Please design the carrier under a quadcopter from which its lithium-polymer pack hangs. Origin at the craft's centre, x across, y to the rear.

- Four M3 hangers, 5 mm across flats, hold the carrier from above at (±37, ±8.7).
- The pack, 104 × 33 × 23 mm and 168 g, lies along x beneath it, held by two straps 12 mm wide.
- Between the pack and each end of the carrier lie a foam cushion, 2 mm thick with 7 mm holes for the heads of the hangers' screws, and under it an unbroken rubber pad of 1 mm.
- In flight the mated battery plug, 24 × 8.2 × 15.6 mm, must be strapped underneath at (32, 34), turned by -30°, with a 10 mm strap.
- A sensor board occupies |x| < 13 from y = 22 to 46.

In a flat fall from 1 m the pack pulls down with about 650 N and must stay on. The cells are soft pouches and their supply leads have no fuse, so think about what touches them. 600 a year.

Soft, unfused cells rule out a metal edge beside them. The plate is phenolic laminate, 3 mm thick, which insulates. It is routed, because a laser burns the resin. The hangers' steel screws still stand 1.65 mm out of its underside, right over the pack: their heads lie in the cushions' holes, and the rubber pads keep them off the pouch. The pack must never be strapped on without both.

The body is 84 × 28 mm, narrower than the pack, with a 26 × 10 mm window in the middle. The straps go right beside the hangers, at x = ±27.5. In the fall each pulls with 325 N on a lever of 9.5 mm, which gives 325 × 9.5 / (18 × 3² / 6) = 114 MPa at the window, of the 130 the laminate bears. Straps at x = ±20 would give 205 and break it.

A lug grows from the rear edge to the plug's place, 32 mm wide at its root and 18 mm at its end, and passes clear of the sensor board. Two slots in it take the plug's strap. Where the lug joins, a 15 × 3 mm slot lets the battery strap through.

The part in FreeCAD (millimetres):

```python
"""Battery plate. Of laminate, so that no metal edge lies near the pouch or the plug."""

import math

import FreeCAD as App
import Part
from FreeCAD import Vector

CUT_M3 = 3.4
FRAME_SCREW = (37.0, 8.7)  # the hangers' screws, from the craft's centre
CARRIER_T = 3.0
CARRIER, CARRIER_WINDOW = (84.0, 28.0), (26.0, 10.0)
STRAP_X = 27.5
STRAP_SLOT = (15.0, 3.0)
SEAT_AT, SEAT_TURN, SEAT_LUG = (32.0, 34.0), -30.0, (18.0, 19.0)  # the mated XT60 pair is strapped under this lug
SEAT_SLOT = (12.5, 2.0)
XT60 = (16.0, 8.2, 15.6)  # one connector of the pair: long, thick, high; only its thickness counts here


def corners(x, y):
    return [(x, y), (-x, y), (-x, -y), (x, -y)]


def rounded(points, radius):
    """A polygon with rounded corners."""
    arcs = []
    for i, point in enumerate(points):
        back = (points[i - 1] - point).normalize()
        ahead = (points[(i + 1) % len(points)] - point).normalize()
        half = back.getAngle(ahead) / 2
        reach = radius / math.tan(half)
        middle = point + (back + ahead).normalize() * (radius / math.sin(half) - radius)
        arcs.append((point + back * reach, middle, point + ahead * reach))
    edges = []
    for i, (start, middle, end) in enumerate(arcs):
        edges.append(Part.Arc(start, middle, end).toShape())
        edges.append(Part.LineSegment(end, arcs[(i + 1) % len(arcs)][0]).toShape())
    return Part.Face(Part.Wire(edges))


def slot(length, width, placement):
    """A cutter with round ends, as thick as the plate."""
    x, r = (length - width) / 2, width / 2
    a, b, c, d = Vector(-x, -r, 0), Vector(x, -r, 0), Vector(x, r, 0), Vector(-x, r, 0)
    wire = Part.Wire([
        Part.LineSegment(a, b).toShape(),
        Part.Arc(b, Vector(x + r, 0, 0), c).toShape(),
        Part.LineSegment(c, d).toShape(),
        Part.Arc(d, Vector(-x - r, 0, 0), a).toShape(),
    ])
    cutter = Part.Face(wire).extrude(Vector(0, 0, CARRIER_T))
    cutter.Placement = placement
    return cutter


SEAT = App.Placement(Vector(*SEAT_AT, 0), App.Rotation(Vector(0, 0, 1), SEAT_TURN))
CARRIER_AT = corners(*FRAME_SCREW)

end, side = CARRIER[0] / 2, CARRIER[1] / 2
lug = [SEAT.multVec(Vector(x, y, 0)) for x, y in corners(SEAT_LUG[0] / 2, SEAT_LUG[1] / 2)]
root = lug[2] + (lug[2] - lug[1]) * ((lug[2].y - side) / (lug[1].y - lug[2].y))
outline = [Vector(-end, side, 0), Vector(-end, -side, 0), Vector(end, -side, 0), Vector(end, side, 0), lug[0], lug[1], root]
plate = rounded(outline, 3).extrude(Vector(0, 0, CARRIER_T))

cuts = [slot(*CARRIER_WINDOW, App.Placement())]
cuts.append(slot(*STRAP_SLOT, App.Placement(Vector(STRAP_X, side + STRAP_SLOT[1] / 2, 0), App.Rotation())))
for way in (1, -1):
    at = App.Placement(Vector(0, way * (XT60[1] + SEAT_SLOT[1]) / 2, 0), App.Rotation())
    cuts.append(slot(*SEAT_SLOT, SEAT * at))
for x, y in CARRIER_AT:
    cuts.append(Part.makeCylinder(CUT_M3 / 2, CARRIER_T, Vector(x, y, 0)))

result = plate.cut(cuts)
Part.show(result)
```
